Where the needle of a small spray gun leaves the paint chamber, this packing keeps thinned paint from creeping out along it. It sits in a plain 5.3 mm bore whose floor has a 3 mm hole; from behind, a nut with a 5 mm nose and a 2.3 mm hole presses on it, starting 2.5 mm from the floor, and can be tightened as it wears. The 2.02 mm needle slides 3 mm at each pull and is pushed in from the nut's side, point first, the point being 0.2 mm across. Paint pressure is only about 0.01 bar, but the packing is always wet with paint or thinners. Yearly need: 20,000.

Thinners rule out most rubbers, and a sliding needle wants low friction, so the packing is PTFE, turned from rod. PTFE creeps under load. Here the bore, its floor and the nut's nose enclose it, so that tightening the nut presses it inward onto the needle.

It is a plain ring, 5.3 mm outside to fill the bore, 2.02 mm inside to match the needle, and 2.5 mm long. Both outer ends taper by 0.2 mm a side over 0.3 mm, to start it in the bore.

On the rear face a 90° countersink opens the hole to 2.6 mm. It leads in the needle's fine point, which would otherwise cut the PTFE as it enters.

CAD program (FreeCAD, mm):

```python
"""Packing. It fills a plain bore; the nut's nose squeezes it onto the needle, and takes up wear.

The rear face, toward the nut, lies on z = 0; z runs forward to the bore's floor at 2.5 mm.
"""

import FreeCAD as App
import Part
from FreeCAD import Vector

LEAD, LEAD_DROP = 0.3, 0.2  # taper of what is pressed in
PACKING_D = 5.3
PACKING_L = 2.5
NEEDLE_D = 2.02

profile = [
    Vector(NEEDLE_D / 2 + LEAD, 0, 0),
    Vector(PACKING_D / 2 - LEAD_DROP, 0, 0),
    Vector(PACKING_D / 2, 0, LEAD),
    Vector(PACKING_D / 2, 0, PACKING_L - LEAD),
    Vector(PACKING_D / 2 - LEAD_DROP, 0, PACKING_L),
    Vector(NEEDLE_D / 2, 0, PACKING_L),
    Vector(NEEDLE_D / 2, 0, LEAD),
]
section = Part.Face(Part.makePolygon(profile + [profile[0]]))
packing = section.revolve(Vector(0, 0, 0), Vector(0, 0, 1), 360)

result = packing
Part.show(result)
```
